The first section of a welding robot's rotating forearm.

Level 0 is its rear face, on the roll bearing's inner ring; forward is positive.
- Bearing ring: 55 mm bore. Fifteen M5 screws on a 65 circle, 22.5° apart, reach 15 mm past level 0. A 6 mm pin takes the sixteenth place, at 90°.
- A hardened seal sleeve, 98 mm bore, sits from 8 to 19. The elbow housing ends at 18.
- Next section: 108 mm outside, joint face at 227, with a 92 mm socket. Eight M6 on a 78 circle at ±26°, ±76°, ±120° and ±160°; a 5 mm pin at 0°.
- A fixed 50.6 mm duct enters as far as 31, and its slimmer nose, which widens to 48 mm, as far as 76. From 31 on, motor leads wind round the nose and then a 44 mm guide, and need all the width possible.
- Peaks: 770 N m bending, 200 N m torque.
- Light; 150 a year.

The leads need a wide chamber behind two narrower, thick ends. A boring bar reaches that badly, so the tube is cast in A356 round a core and only its ends are turned. The chamber is 96 mm across, leaving 6 mm walls. Bending is worst at the drilled root, 78 mm across: 770 N m / 33 cm³ = 23 MPa.

The rear end is 26 mm thick, for M5 threads 17 mm deep. At 9 kN each, the screws hold 15 × 9 × 0.1 × 32.5 mm = 440 N m by friction, over twice the peak torque. The bore there is 52 mm, which clears the fixed duct by 0.7 mm all round. A 4 mm spigot centres the tube in the bearing.

Next come a 98 mm seat for the seal sleeve and then the 108 mm body, which starts 1 mm clear of the elbow. The front end is 20 mm thick, tapped right through, with a 3 mm pilot for the next section's socket and a 66 mm bore.

The model, in CadQuery:

```python
"""Forearm tube. Forward is +z; the origin is the wrist centre, so the rear face, level 0, lies at z = -885."""

import math
import cadquery as cq

FOREARM = 1070
LEAD_IN = 0.5
PILOT_PLAY = 0.06
PRESS = 0.04
DOWEL = 5
ZERO_MARK_D, ZERO_MARK_DEPTH = 3, 1.5  # a pair of drilled dots, one on each link, is in line at an axis's zero
J4_BEARING = (55, 120, 15)
ELBOW_FRONT = 203
ELBOW_SHOULDER = 170

TUBE_D = 108
TUBE_WALL = 6
TUBE_SEAM = -658
TUBE_ROOT_BORE = 52
TUBE_BORE = 66
TUBE_PILOT = 92
TUBE_PILOT_LENGTH = 3
TUBE_END = 20
TUBE_CIRCLES = (65, 78)
TUBE_LAND = 98
SEAM_SCREWS = (26, 76, 120, 160)
DOWEL_AT = (39, 0)
DOWEL_DEPTH = 10
ROOT_DOWEL_D = 6
ROOT_DOWEL_AT = (0, TUBE_CIRCLES[0] / 2)

J4_SCREW_D, J4_SCREW_DRILL = 5, 4.2
J4_THREAD_DEPTH = 17
J4_DRILL_DEPTH = 19  # blind holes are drilled two and a half pitches past the thread
SEAM_SCREW_D = 6

TUBE_START = ELBOW_SHOULDER + J4_BEARING[2] - FOREARM
TUBE_INSIDE, TUBE_SHOULDER = TUBE_D - 2 * TUBE_WALL, ELBOW_FRONT + 1 - FOREARM
TUBE_ROOM = (TUBE_START + 26, TUBE_SEAM - TUBE_END)

# The turned section, as (radius, z), with its square outside corners chamfered
spigot_r = J4_BEARING[0] / 2
seat_r = 78 / 2
land_r = TUBE_LAND / 2 + PRESS
tube_r = TUBE_D / 2
pilot_r = (TUBE_PILOT - PILOT_PLAY) / 2
bore_r = TUBE_BORE / 2
root_r = TUBE_ROOT_BORE / 2
rear = TUBE_START - 4
pilot_start = TUBE_SEAM - TUBE_PILOT_LENGTH

FOREARM_TUBE = [
    (spigot_r - LEAD_IN, rear), (spigot_r, rear + LEAD_IN),
    (spigot_r, TUBE_START),
    (seat_r - LEAD_IN, TUBE_START), (seat_r, TUBE_START + LEAD_IN),
    (seat_r, TUBE_START + 8),
    (land_r - LEAD_IN, TUBE_START + 8), (land_r, TUBE_START + 8 + LEAD_IN),
    (land_r, TUBE_SHOULDER),
    (tube_r - LEAD_IN, TUBE_SHOULDER), (tube_r, TUBE_SHOULDER + LEAD_IN),
    (tube_r, pilot_start - LEAD_IN), (tube_r - LEAD_IN, pilot_start),
    (pilot_r, pilot_start),
    (pilot_r, TUBE_SEAM - LEAD_IN), (pilot_r - LEAD_IN, TUBE_SEAM),
    (bore_r + LEAD_IN, TUBE_SEAM), (bore_r, TUBE_SEAM - LEAD_IN),
    (bore_r, TUBE_ROOM[1] - 20),
    (root_r, TUBE_ROOM[0] + 20),
    (root_r, rear + LEAD_IN), (root_r + LEAD_IN, rear),
]

tube = cq.Workplane("XZ").polyline(FOREARM_TUBE).close().revolve(360, (0, 0, 0), (0, 1, 0))

room = (
    cq.Workplane("XY", origin=(0, 0, TUBE_ROOM[0]))
    .circle(TUBE_INSIDE / 2)
    .extrude(TUBE_ROOM[1] - TUBE_ROOM[0])
    .edges("%CIRCLE")
    .fillet(5)
)
tube = tube.cut(room)

# J4 inner ring: sixteen places, the first of them taken by the root dowel
root_face = cq.Workplane("XY", origin=(0, 0, TUBE_START))
j4_places = root_face.polarArray(TUBE_CIRCLES[0] / 2, 90 + 22.5, 22.5, 15, fill=False)
tube = tube.cut(j4_places.circle(J4_SCREW_D / 2).extrude(J4_THREAD_DEPTH))
tube = tube.cut(j4_places.circle(J4_SCREW_DRILL / 2).extrude(J4_DRILL_DEPTH))
tube = tube.cut(root_face.center(*ROOT_DOWEL_AT).circle(ROOT_DOWEL_D / 2).extrude(DOWEL_DEPTH))

# Seam to the extension
SEAM_ANGLES = [side * angle for angle in SEAM_SCREWS for side in (1, -1)]
seam_places = [
    (TUBE_CIRCLES[1] / 2 * math.cos(math.radians(angle)), TUBE_CIRCLES[1] / 2 * math.sin(math.radians(angle)))
    for angle in SEAM_ANGLES
]
seam_face = cq.Workplane("XY", origin=(0, 0, TUBE_SEAM))
tube = tube.cut(seam_face.pushPoints(seam_places).circle(SEAM_SCREW_D / 2).extrude(-TUBE_END))
tube = tube.cut(seam_face.center(*DOWEL_AT).circle(DOWEL / 2).extrude(-DOWEL_DEPTH))

zero_mark = (
    cq.Workplane("XY", origin=(0, TUBE_D / 2, ELBOW_FRONT + 6 - FOREARM))
    .polyline([
        (0, 1),
        (ZERO_MARK_D / 2, 1),
        (ZERO_MARK_D / 2, -ZERO_MARK_DEPTH),
        (0, -ZERO_MARK_DEPTH - 0.3 * ZERO_MARK_D),
    ])
    .close()
    .revolve(360, (0, 0, 0), (0, 1, 0))
)
tube = tube.cut(zero_mark)

result = tube
```
